Each front caster of a robotic mower has a wheel 100 mm across and 36 mm wide that trails behind an upright stem; the fork between them is needed 2,000 times a year. From the stem's shoulder, 22 mm across, with an M8 thread and nut below it, the wheel's M8 axle lies 28 mm behind and 65 mm down, and spacers beside the wheel can be cut to suit. A kerb can put the mower's whole 245 N on one wheel, with 120 N sideways at the ground, in wet grass and grit.

Stainless 304 needs no coating for grit to wear through. At this number I laser-cut the blank and bend it to a deep U, with no press tool.

The web is 36 mm wide and 3 mm thick. The side push makes 120 N × 115 mm = 13.8 N·m at the web, half on each side of the stem. The weight adds at most 122 N × 21.5 mm = 2.6 N·m at the shoulder's edge. Together 9.5 N·m on 54 mm³ is about 176 MPa, or about 185 with the twist from the 28 mm trail, below the roughly 205 at which 304 yields.

The legs stand 62 mm apart inside, and 13 mm spacers fill the room on both sides of the wheel. The axle bolt thus clamps legs, spacers and bearings into one frame.

Each leg leans back to the axle and ends in a rounded foot. The axle's depth leaves the stem's nut clear of the tread. Both 8.2 mm axle holes are cut in the flat.

CAD program (CadQuery, mm):

```python
"""Caster fork, drawn upside down: the stem's shoulder seats on the web at the origin, +z points down to the ground and +y to the rear."""

import cadquery as cq

CASTER_R = 50
TRAIL = 28
FORK_TOP, FORK_HALF, FORK_T, FORK_WEB = 115, 34, 3, 36
FORK_DROP = FORK_TOP - CASTER_R
HOLE_D = 8.2

# Side outline in y and z, with a corner radius where a third number is given
corners = [
    (-FORK_WEB / 2, 0, 0),
    (FORK_WEB / 2, 0, 0),
    (FORK_WEB / 2, 18, 6),
    (TRAIL + 12, FORK_DROP - 8, 11),
    (TRAIL + 12, FORK_DROP + 12, 11),
    (TRAIL - 8, FORK_DROP + 12, 11),
    (-FORK_WEB / 2, 20, 8),
]
side = (
    cq.Workplane("YZ")
    .polyline([(y, z) for y, z, _ in corners])
    .close()
    .extrude(FORK_HALF + 1, both=True)
)
for y, z, radius in corners:
    if radius:
        side = side.edges(cq.selectors.NearestToPointSelector((0, y, z))).fillet(radius)

# Sheet bent to a U, with an inner bend radius equal to its thickness
outer = (
    cq.Workplane("XY")
    .box(2 * FORK_HALF, 100, 100, centered=(True, True, False))
    .edges("<Z and |Y")
    .fillet(2 * FORK_T)
)
inner = (
    cq.Workplane("XY", origin=(0, 0, FORK_T))
    .box(2 * (FORK_HALF - FORK_T), 120, 120, centered=(True, True, False))
    .edges("<Z and |Y")
    .fillet(FORK_T)
)
fork = outer.cut(inner).intersect(side)

# Stem hole in the web, axle holes in the legs
stem_hole = cq.Workplane("XY", origin=(0, 0, -1)).circle(HOLE_D / 2).extrude(FORK_T + 2)
axle_hole = (
    cq.Workplane("YZ")
    .center(TRAIL, FORK_DROP)
    .circle(HOLE_D / 2)
    .extrude(FORK_HALF + 1, both=True)
)

result = fork.cut(stem_hole).cut(axle_hole)
```
